On each side of a warehouse carrier a rocker shares the load between a drive wheel and a front caster. This arm is its backbone. Sizes are from the wheel axle.

- Pivot hub 210 mm ahead and 10 mm lower: 46 mm spigot, six M6 on a 62 mm circle, fitted from outside.
- Wheel reducer on the outer face: 70 mm pilot, eight M8 on a 110 mm circle, screwed from inside.
- Motor on the inner face: the same 70 mm pilot, four M6 on a 90 mm circle.
- A 12 mm caster plate joins the inner face from 310 to 470 mm ahead, with its underside level with the axle. The caster swivels 101 mm inboard of that face, with a trail of 25 mm.
- Loads: 2.7 kN up at the wheel, 2.9 kN up at the caster.
- Room across: 24 mm between the frame and the tyre.
- Wet floors, no upkeep.
- 1,000 a year, for both sides.

The loads bend the arm about its pivot and the caster's offset twists it, while the width allows only a plate. I choose 12 mm S355, laser-cut, with both bores milled before the caster's plate is welded on.

At the pivot the arm is 90 mm deep. The wheel's moment is 2.7 × 210 = 567 N m, and the section beside the 46 mm bore has 14,000 mm³, so the stress is 40 MPa. The twist is worse: with the caster trailing inward, 2.9 kN at 132 mm makes 383 N m, and where the arm is 80 mm deep that gives 3 × 383,000 / (80 × 12²) = 100 MPa in shear. S355 carries both.

The wheel end grows to 120 mm deep to surround the reducer's bolt circle, and the nose tapers to 62 mm, which still backs the caster plate. Motor and reducer share one bore, so they are centred on each other. Lead-ins on both faces of the bores let one part serve either side. Bare S355 would rust on wet floors, so the rocker is painted after welding, with the bores, threads and bolted faces masked.

CAD program (CadQuery, mm):

```python
"""Rocker arm. The origin is on the floor, 100 below the wheel axle; the front is at -x, and y points up."""

from math import cos, radians, sin
import cadquery as cq

SIDES = (-1, 1)
WHEEL_R = 100
CLEARANCE = {3: 3.4, 4: 4.5, 5: 5.5, 6: 6.6, 8: 9, 10: 11, 12: 13.5}
LEAD_IN = 0.5
CASTER_X = (-415, 430)
PIVOT = (-210, 90)
ROCKER_T = 12
ROCKER_NOSE, ROCKER_DEPTH, ROCKER_BOSS, ROCKER_W = (70, 132), 90, (70, 60), 110  # the arm's edges at the caster; its depth at the pivot; its half sizes at the wheel
ROCKER_HUB_SPIGOT = (46, 10.8)
ROCKER_HUB_BOLTS = 62
SERVO_PILOT = 70
SERVO_BOLTS = 90
CARRIER_BOLTS = 110


def polar(r, angle, about=(0, 0)):
    return about[0] + r * cos(radians(angle)), about[1] + r * sin(radians(angle))


def circle_of(d, count, start=0, about=(0, 0)):
    return [polar(d / 2, start + 360 * k / count, about) for k in range(count)]


def fitted_hole(plate, point, d):
    """Reamed or bored hole through a plate, with a lead-in on both faces."""
    for face in (">Z", "<Z"):
        plate = plate.faces(face).workplane(origin=(*point, 0)).cskHole(d, d + 2 * LEAD_IN, 90)
    return plate


AXLE = (0, WHEEL_R)
ARM_THREADS, CARRIER_SCREWS = [*circle_of(SERVO_BOLTS, 4, 45, AXLE), *circle_of(ROCKER_HUB_BOLTS, 6, 0, PIVOT)], circle_of(CARRIER_BOLTS, 8, 22.5, AXLE)

(x, z), (reach, half), front = PIVOT, ROCKER_BOSS, CASTER_X[0] - ROCKER_W / 2 - 10
low, high = ([(front, ROCKER_NOSE[k]), (x, z + way * ROCKER_DEPTH / 2), (15 - reach, WHEEL_R + way * half), (reach, WHEEL_R + way * half)] for k, way in enumerate(SIDES))
arm = (
    cq.Workplane("XY")
    .polyline([*low, *high[::-1]])
    .close()
    .extrude(ROCKER_T)
    .edges("|Z and >X")
    .fillet(54)
    .edges("|Z and <X")
    .fillet(12)
)
arm = fitted_hole(arm, AXLE, SERVO_PILOT)
arm = fitted_hole(arm, PIVOT, ROCKER_HUB_SPIGOT[0])
arm = (
    arm.faces(">Z")
    .workplane(origin=(0, 0, 0))
    .pushPoints(ARM_THREADS)
    .hole(6)
    .faces(">Z")
    .workplane(origin=(0, 0, 0))
    .pushPoints(CARRIER_SCREWS)
    .hole(CLEARANCE[8])
)

result = arm
```
